Each jaw of a microplate gripper needs an arm that carries its finger out to the side. Datum: the middle of the jaw boss's top face; x outward along the travel, y across it, z forward, in mm.

- Boss: round-ended, 23.97 x 6.97, long side along x, with M3 threads at x ±8. The gripper's hood lies behind it, at z -6.5.
- Finger: a blade 8 thick with its inner face at x 50. That face has a groove along y, 6 wide, 1.5 deep and centred at z 3.5. M3 screws pass through the groove at y -8.5 and 2.5.
- The opposite arm works beyond y -14.5.

The finger presses with 44 N along x, 86 ahead of the groove's line and 71 to the side of the arm's middle. It must stay level without adjustment. Make 1,200 a year.

Setting the finger by eye would cost time on every gripper, so each end of the arm locates itself. Underneath, a 24 x 7 mm pocket, 1.5 mm deep, fits over the boss. At the outer end a tongue 5.97 mm thick and 1.2 mm long enters the finger's groove and keeps the blade level, while the shoulders above and below it seat on the blade.

The arm is a 6061 bar, 21 x 10 mm, milled and left bare. The load bends it two ways: 44 N x 86 mm = 3.8 N m over the 10 mm thickness gives about 15 MPa at the outer screw hole, and 44 x 71 = 3.1 N m over the 21 mm width adds 4 MPa. It stays 1 mm on its own side of the line to the opposite arm and 5 mm off the hood.

Two counterbored M3 holes hold it to the boss, with the heads below the surface. Two M3 threads, 10 mm deep, in the end face take the finger's screws.

The part in OpenSCAD (millimetres):

```openscad
/* Finger arm.

The origin lies on the axis of the pinion that drives both jaws, in the front face of the gripper's case.
The brief's datum, the middle of the boss's top face, is at (0, 14.5, 22.5) here; the axes point the same way. */

$fn = 96;
eps = 0.01;

FIT = 0.03;

// M3 screws
M = 3;
PITCH = 0.5;
CLEAR = 3.4;
HEAD = 5.5;

RAIL_offset = 14.5;
RAIL_height = 8;

JAW_t = 6;
JAW_boss = [24, 7];
JAW_boss_height = 7;
JAW_pilot = 1.5;
JAW_holes = 16;

ARM_z = RAIL_height + JAW_t + JAW_boss_height;
ARM_t = 10;
ARM_inner = 1;
ARM_outer = 22;
ARM_tail = 15;
ARM_reach = 50;
ARM_holes = [6, 17];
ARM_sink = 3.5;
ARM_tap = 10;
ARM_tongue = [6, 1.2];
ARM_fillet = 2;

ARM_end = ARM_reach + ARM_tongue[1];
ARM_rebate = (ARM_t - ARM_tongue[0] + FIT) / 2;  // on each side of the tongue, which keeps the finger level

module drilled(d, depth) {
    translate([0, 0, -depth])
        cylinder(d = d, h = depth + eps);
}

// A blind tapped hole, drilled two pitches deeper.
module tapped(depth) {
    drilled(M, depth);
    drilled(M - PITCH, depth + 2 * PITCH);
}

module counterbored(sink, depth) {
    drilled(CLEAR, depth);
    drilled(HEAD + 0.5, sink);
}

// It reaches through the hood into a pocket of the finger arm.
module jaw_boss() {
    hull()
        for (side = [-1, 1])
            translate([side * (JAW_boss[0] - JAW_boss[1]) / 2, RAIL_offset])
                circle(d = JAW_boss[1]);
}

module arm_outline() {
    hull() {
        for (y = [ARM_inner + ARM_fillet, ARM_outer - ARM_fillet])
            translate([-ARM_tail + ARM_fillet, y])
                circle(r = ARM_fillet);
        translate([0, ARM_inner])
            square([ARM_end, ARM_outer - ARM_inner]);
    }
}

module finger_arm() {
    difference() {
        translate([0, 0, ARM_z])
            linear_extrude(ARM_t)
                arm_outline();

        translate([0, 0, ARM_z - eps])
            linear_extrude(JAW_pilot + eps)
                jaw_boss();

        for (z = [ARM_z - eps, ARM_z + ARM_t - ARM_rebate])
            translate([ARM_reach, 0, z])
                cube([ARM_t, ARM_outer + 1, ARM_rebate + eps]);

        for (side = [-1, 1])
            translate([side * JAW_holes / 2, RAIL_offset, ARM_z + ARM_t])
                counterbored(ARM_sink, ARM_t);

        for (y = ARM_holes)
            translate([ARM_end, y, ARM_z + ARM_t / 2])
                rotate([0, 90, 0])
                    tapped(ARM_tap);
    }
}

finger_arm();
```
